A survey aircraft's cruise motor sits on a round firewall, 76 mm across, at the very front of a thin-walled fuselage. This part joins the two. Take the firewall's rear face as the datum. Four M3 screws come through it on a 65 mm circle, at 45° to upright. Cooling air and motor leads pass through it within 26 mm of the axis.

The fuselage skin is 1.25 mm thick. Its outside starts at 76 mm diameter and widens to 116 mm across at 45 mm back. It is made in two halves, which meet on the centre plane and need backing along the top as far as a hatch rim 70 mm back. Below, an air scoop's flange begins 17 mm back. The motor pulls with about 50 N and twists with up to 1.5 N m. Yearly need: 150.

Each screw sees 50 / 4 = 12.5 N of pull and 1.5 N m / 32.5 mm / 4 = 11.5 N of shear, so a plastic ring is strong enough. Its outside has to follow a widening hull, and a seam strip grows out of it. I print it in PA12 powder, which needs no tool.

The ring is 14 mm deep, which keeps it clear of the scoop's flange. Its outside lies 0.1 mm inside the skin, for glue. Behind a 3 mm front flange it is hollowed to 70 mm diameter, except for four 11 mm bosses. Each boss has a 4 mm hole, 8 mm deep, for a brass M3 insert. The 56 mm bore leaves air and leads free.

A tongue 16 mm wide and 1 mm thick runs back along the top to just short of the hatch rim. It backs the joint between the two skin halves.

The model, in CadQuery:

```python
"""Nose ring.

x runs aft and z up. The firewall's rear face is at x = 75, and its axis at y = 0, z = 256.
"""

import math
import cadquery as cq

BOND = 0.1  # glue line
HULL = [  # x, half width, back, belly
    (75, 38, 294, 218), (120, 58, 315, 208), (180, 79, 334, 198), (260, 98, 352, 188), (360, 108, 363, 181),
    (480, 108, 368, 180), (620, 100, 369, 180), (778, 84, 365, 186), (920, 66, 358, 199), (1060, 49, 351, 216),
    (1185, 37, 345, 241), (1320, 28, 339, 274), (1420, 21, 334, 298), (1464, 14, 329, 313)]
FULLNESS = [(75, 0), (170, 0.6), (280, 0.95), (450, 1), (780, 1), (1000, 0.75), (1200, 0.45), (1464, 0.4)]  # 0 round, 1 flat-backed
HULL_DRAFT = math.tan(math.radians(1.5))
HULL_STEP = 35
SHELL = 1.25
LINING = SHELL + BOND  # where bonded flanges begin, under the outer surface
STRIP_WIDTH = 16
STRIP = 1
NOSE_X = 75
THRUST_Z = 256
HATCH_X = 150  # front of the nose hatch
RIM_LAP = 5
FIREWALL_CIRCLE = 65


def block(x0, x1, y0, y1, z0, z1):
    return cq.Workplane(origin=(x0, y0, z0)).box(x1 - x0, y1 - y0, z1 - z0, centered=False)


def fair(rows):
    """A natural cubic spline through rows (x, values...), as a function of x."""
    xs, count = [r[0] for r in rows], len(rows)
    steps = [b - a for a, b in zip(xs, xs[1:])]
    columns = []
    for values in list(zip(*rows))[1:]:
        lean, rest, bends = [0] * count, [0] * count, [0] * count
        for i in range(1, count - 1):
            pivot = 2 * (steps[i - 1] + steps[i]) - steps[i - 1] * lean[i - 1]
            kink = (values[i + 1] - values[i]) / steps[i] - (values[i] - values[i - 1]) / steps[i - 1]
            lean[i], rest[i] = steps[i] / pivot, (6 * kink - steps[i - 1] * rest[i - 1]) / pivot
        for i in range(count - 2, 0, -1):
            bends[i] = rest[i] - lean[i] * bends[i + 1]
        columns.append((values, bends))

    def value(x):
        i = min(max(sum(k <= x for k in xs) - 1, 0), count - 2)
        b = (x - xs[i]) / steps[i]
        a = 1 - b
        return [a * v[i] + b * v[i + 1] + ((a ** 3 - a) * m[i] + (b ** 3 - b) * m[i + 1]) * steps[i] ** 2 / 6 for v, m in columns]
    return value


hull_row, fullness = fair(HULL), fair(FULLNESS)


def hull_point(x, turn, inset=0):
    """(y, z) on the right half at station x; turn runs from 0 on the back to pi on the belly."""
    def outer(x, turn):
        (half, back, belly), full = hull_row(x), max(fullness(x)[0], 0)
        widest = belly + (back - belly) * (0.5 + 0.1 * full)
        power, high = (2 + 1.4 * full, back - widest) if math.cos(turn) > 0 else (2 + 0.7 * full, widest - belly)
        reach = (abs(math.sin(turn)) ** power + abs(math.cos(turn)) ** power) ** (-1 / power)
        y = half * reach * math.sin(turn)
        return y, widest + (high - HULL_DRAFT * y) * reach * math.cos(turn)
    (y, z), (y0, z0), (y1, z1) = outer(x, turn), outer(x, turn - 1e-4), outer(x, turn + 1e-4)
    run = math.hypot(y1 - y0, z1 - z0)
    ny, nz = (z0 - z1) / run, (y1 - y0) / run
    ya, za = outer(x + 0.01, turn)
    depth = inset * math.hypot(1, ((ya - y) * ny + (za - z) * nz) / 0.01)
    return y - ny * depth, z - nz * depth


def hull_section(x, inset):
    points = [cq.Vector(x, *hull_point(x, math.pi * k / 16, inset)) for k in range(17)]
    for k in (0, -1):
        points[k] = cq.Vector(x, 0, points[k].z)
    out, back = cq.Vector(0, 1, -HULL_DRAFT), cq.Vector(0, -1, -HULL_DRAFT)
    right = cq.Edge.makeSpline(
        points,
        tangents=[out * points[1].y, back * points[-2].y],
        parameters=list(range(len(points))),
        scale=False,
    )
    return cq.Wire.assembleEdges([right, right.mirror("XZ")])


def hull(inset, x1):
    """The fuselage from the nose to beyond x1, inset below its outer surface."""
    count = math.ceil((x1 - NOSE_X) / HULL_STEP)
    stations = [NOSE_X - 15, *(NOSE_X + HULL_STEP * k for k in range(count + 2))]
    return cq.Workplane(obj=cq.Solid.makeLoft([hull_section(x, inset) for x in stations]))


seat = cq.Workplane("YZ", origin=(NOSE_X, 0, THRUST_Z))
bore = seat.circle(FIREWALL_CIRCLE / 2 - 4.5).extrude(14)
bosses = seat.workplane(offset=3).polarArray(FIREWALL_CIRCLE / 2, 45, 360, 4).circle(5.5).extrude(12)
recess = seat.workplane(offset=3).circle(FIREWALL_CIRCLE / 2 + 2.5).extrude(12).cut(bosses)
screws = seat.polarArray(FIREWALL_CIRCLE / 2, 45, 360, 4).circle(2).extrude(8)

# backs the seam
strip = (
    hull(LINING, NOSE_X + 70)
    .intersect(block(NOSE_X + 12, HATCH_X - RIM_LAP - 0.3, -STRIP_WIDTH / 2, STRIP_WIDTH / 2, THRUST_Z, 400))
    .cut(hull(LINING + STRIP, NOSE_X + 70))
)

ring = (
    hull(LINING, NOSE_X + 35)
    .intersect(block(NOSE_X, NOSE_X + 14, -200, 200, 0, 500))
    .cut(bore)
    .cut(recess)
    .cut(screws)
    .union(strip)
)

result = ring
```
